At the back of a small stepper motor, this piece holds the rear bearing on the stator's axis, takes the four clamping screws and lets the leads out. Taking the stator's end face as datum, the 22 mm bearing ends on average 8.0 mm behind it, followed by a 21.5 mm wave washer that must work at 1.0 mm; the stator bore is 34 mm H6, the wiring reaches back 8.4 mm between a 36 mm circle round the axis and an octagon 50.8 mm across flats, an 8 mm shaft passes through, and M3 screws reach back 7.5 mm at 25.4 mm sideways and 15.9 mm up or down from the axis. A rubber grommet needs a 1.6 mm wall with an opening 7 mm wide and 8.5 mm deep from the stator face, in the middle of one side; the bearing loads are 27 N sideways and 42 N rearward, 100,000 pieces are made a year, and the body is 56 mm square, with its corners cut away for the motor's mounting screws, which stand on a 47.14 mm square.

The washer fixes the critical depth: 8.0 mm to the bearing's end plus 1.0 mm of working height puts the seat floor at 9.0 mm. I turn that seat together with the stack face and a 34 mm spigot, so one chucking sets both the bearing's centre and the washer's room. The remainder is die-cast in A380 aluminium, which suits 100,000 a year.

The wiring recess is also 9 mm deep and clears the wiring by 0.6 mm. With an 11 mm cap, 2 mm of wall remains behind it. The grommet's opening runs out to the stack face, so the die needs no side slide for a closed hole and the stator shuts the grommet in.

The screws get threads straight in the aluminium, with 7.5 mm engaged, or 2.5 diameters. The holes go right through, which makes tapping simple. An 11 mm opening clears the shaft, with a shallow relief round it, 15.4 mm across once the seat is turned.

The model, in FreeCAD:

```python
"""Rear cap."""

import FreeCAD as App
import Part
from FreeCAD import Vector
from math import cos, radians, sin, tan

WIDTH = 56
LOBE = 37.5
CAP = 11  # each cap, from its outer face to the stack
CAP_CORNER, CAP_NOTCH = 2.8, 6
TIE_CIRCLE, TIE_ANGLE = 60, 32
TIE_X, TIE_Y = TIE_CIRCLE / 2 * cos(radians(TIE_ANGLE)), TIE_CIRCLE / 2 * sin(radians(TIE_ANGLE))
TIES = [(-TIE_X, TIE_Y), (TIE_X, TIE_Y), (TIE_X, -TIE_Y), (-TIE_X, -TIE_Y)]
TIE_D = 3
PILOT_H = 1.6
OPENING = 11
BORE = 34
POLES = 8
HALF_POLE = 180 / POLES
STOCK, DRAFT, CORE_DRAFT, CHAMFER = 0.3, 1.5, 3, 0.3
SPIGOT_D, SPIGOT_H, SPIGOT_STEP = BORE, 1.8, 0.3  # h6 in the stack's H6
RECESS_W = 52.2
RECESS_CORNER = 4
REAR_RECESS = 9
GROOVE_D, GROOVE_W, GROOVE_DEPTH = 28.2, 3, 7  # cores out the hub
SEAT_D = 22
REAR_SEAT = 9
CLEAR_D, CLEAR_DEPTH = 16, 0.4  # frees the inner ring
NOTCH_W, NOTCH_DEPTH, NOTCH_CORNER, NOTCH_WALL = 7, 8.5, 2.5, 1.6
BARB_W = 9.4


def slope(depth, angle=CORE_DRAFT):
    return depth * tan(radians(angle))


def rounded(corners):
    """A closed wire around the corners, each a point and its radius."""
    bends = []
    for i, (point, radius) in enumerate(corners):
        back = (corners[i - 1][0] - point).normalize()
        ahead = (corners[(i + 1) % len(corners)][0] - point).normalize()
        half = back.getAngle(ahead) / 2
        start = point + back * (radius / tan(half))
        middle = point + (back + ahead).normalize() * (radius / sin(half) - radius)
        end = point + ahead * (radius / tan(half))
        bends.append((start, middle, end))
    edges = []
    for i, (start, middle, end) in enumerate(bends):
        if corners[i][1] > 0:
            edges.append(Part.Arc(start, middle, end).toShape())
        edges.append(Part.LineSegment(end, bends[(i + 1) % len(bends)][0]).toShape())
    return Part.Wire(edges)


def turned(points):
    """Revolves a profile of (radius, z) points about the Z axis."""
    profile = [Vector(r, 0, z) for r, z in points]
    return Part.Face(Part.makePolygon(profile + profile[:1])).revolve(Vector(0, 0, 0), Vector(0, 0, 1), 360)


def top_edges(shape):
    return max(shape.Faces, key=lambda face: face.CenterOfMass.z).Edges


def outline(corner, notch, z, inset=0):
    """The square body with its corners notched for the mounting screws."""
    a, b = WIDTH / 2 - inset, LOBE / 2 - inset
    corner, notch = corner - inset, notch + inset
    return rounded([
        (Vector(a, -b, z), corner), (Vector(a, b, z), corner), (Vector(b, b, z), notch),
        (Vector(b, a, z), corner), (Vector(-b, a, z), corner), (Vector(-b, b, z), notch),
        (Vector(-a, b, z), corner), (Vector(-a, -b, z), corner), (Vector(-b, -b, z), notch),
        (Vector(-b, -a, z), corner), (Vector(b, -a, z), corner), (Vector(b, -b, z), notch),
    ])


def octagon(width, corner, z):
    """With a flat behind each pole, and a corner behind each slot."""
    radius = width / 2 / cos(radians(HALF_POLE))
    angles = [radians((2 * i + 1) * HALF_POLE) for i in range(POLES)]
    return rounded([(Vector(radius * cos(a), radius * sin(a), z), corner) for a in angles])


def cap_core(seat, recess):
    """The hollows cast in a cap: coil recess, groove in the hub, bearing pocket and shaft opening."""
    hub, pocket = SPIGOT_D / 2 + STOCK, SEAT_D / 2 - STOCK
    floor, clear, depth = seat - STOCK, seat + CLEAR_DEPTH, SPIGOT_H + recess
    coils = Part.makeLoft([
        octagon(RECESS_W + 2 * slope(SPIGOT_H), RECESS_CORNER, -SPIGOT_H),
        octagon(RECESS_W - 2 * slope(recess), RECESS_CORNER - slope(depth), recess),
    ], True, True)
    coils = coils.cut(Part.makeCone(hub, hub + slope(depth), depth, Vector(0, 0, -SPIGOT_H)))
    coils = coils.makeFillet(1, top_edges(coils))
    middle, foot = GROOVE_D / 2, GROOVE_W / 2
    tip = foot - slope(SPIGOT_H + GROOVE_DEPTH)
    groove = turned([(middle - foot, -SPIGOT_H), (middle + foot, -SPIGOT_H),
                     (middle + tip, GROOVE_DEPTH), (middle - tip, GROOVE_DEPTH)])
    groove = groove.makeFillet(0.8, top_edges(groove))
    bearing = turned([(0, -SPIGOT_H), (pocket, -SPIGOT_H), (pocket - slope(SPIGOT_H + floor), floor),
                      (CLEAR_D / 2, floor), (CLEAR_D / 2 - clear + floor, clear), (OPENING / 2, clear),
                      (OPENING / 2 + 0.1, CAP + PILOT_H), (0, CAP + PILOT_H)])
    circles = [edge for edge in bearing.Edges if isinstance(edge.Curve, Part.Circle)]
    circles.sort(key=lambda edge: edge.Curve.Radius)
    bearing = bearing.makeFillet(0.6, [circles[-2]])
    return coils.fuse([groove, bearing])


def cap_turning(seat):
    """What the lathe takes from a cap in one chucking: stack face, spigot and bearing seat."""
    spigot, bore, top = SPIGOT_D / 2, SEAT_D / 2, -SPIGOT_H
    face = turned([(spigot - CHAMFER, top), (WIDTH, top), (WIDTH, 0), (spigot + 2, 0), (spigot + 2, SPIGOT_STEP),
                   (spigot, SPIGOT_STEP), (spigot, top + CHAMFER)])
    bearing = turned([(0, top), (bore + CHAMFER, top), (bore, top + CHAMFER), (bore, seat), (0, seat)])
    return face.fuse(bearing)


def notch():
    """The lead exit through the rear cap's wall."""
    foot = NOTCH_W / 2
    tip = foot - slope(NOTCH_DEPTH + STOCK)
    y = WIDTH / 2
    profile = rounded([
        (Vector(-foot, y, -STOCK), 0), (Vector(foot, y, -STOCK), 0),
        (Vector(tip, y, NOTCH_DEPTH), NOTCH_CORNER), (Vector(-tip, y, NOTCH_DEPTH), NOTCH_CORNER),
    ])
    return Part.Face(profile).extrude(Vector(0, -2 * NOTCH_WALL, 0))


def rear_casting():
    body = Part.makeLoft([
        outline(CAP_CORNER, CAP_NOTCH, -STOCK),
        outline(CAP_CORNER, CAP_NOTCH, CAP, slope(CAP + STOCK, DRAFT)),
    ], True, True)
    body = body.makeFillet(0.5, top_edges(body))
    spigot = Part.makeCylinder(SPIGOT_D / 2 + 1, SPIGOT_H, Vector(0, 0, -SPIGOT_H))
    # Notch for the grommet, with a flat behind the wall for its barb
    sections = []
    for z, inset in ((-STOCK, 0), (NOTCH_DEPTH, slope(NOTCH_DEPTH + STOCK))):
        x = (BARB_W + 2.4) / 2 - inset
        back, front = WIDTH / 2 - NOTCH_WALL - 5 + inset, WIDTH / 2 - NOTCH_WALL - inset
        points = [Vector(-x, back, z), Vector(x, back, z), Vector(x, front, z), Vector(-x, front, z)]
        sections.append(rounded([(point, 1 - inset) for point in points]))
    barb = Part.makeLoft(sections, True, True)
    return body.fuse(spigot).cut(cap_core(REAR_SEAT, REAR_RECESS)).cut(barb).cut(notch())


ties = [Part.makeCylinder(TIE_D / 2, SPIGOT_H + CAP, Vector(x, y, -SPIGOT_H)) for x, y in TIES]  # M3
result = rear_casting().cut(cap_turning(REAR_SEAT)).cut(ties).removeSplitter()
Part.show(result)
```
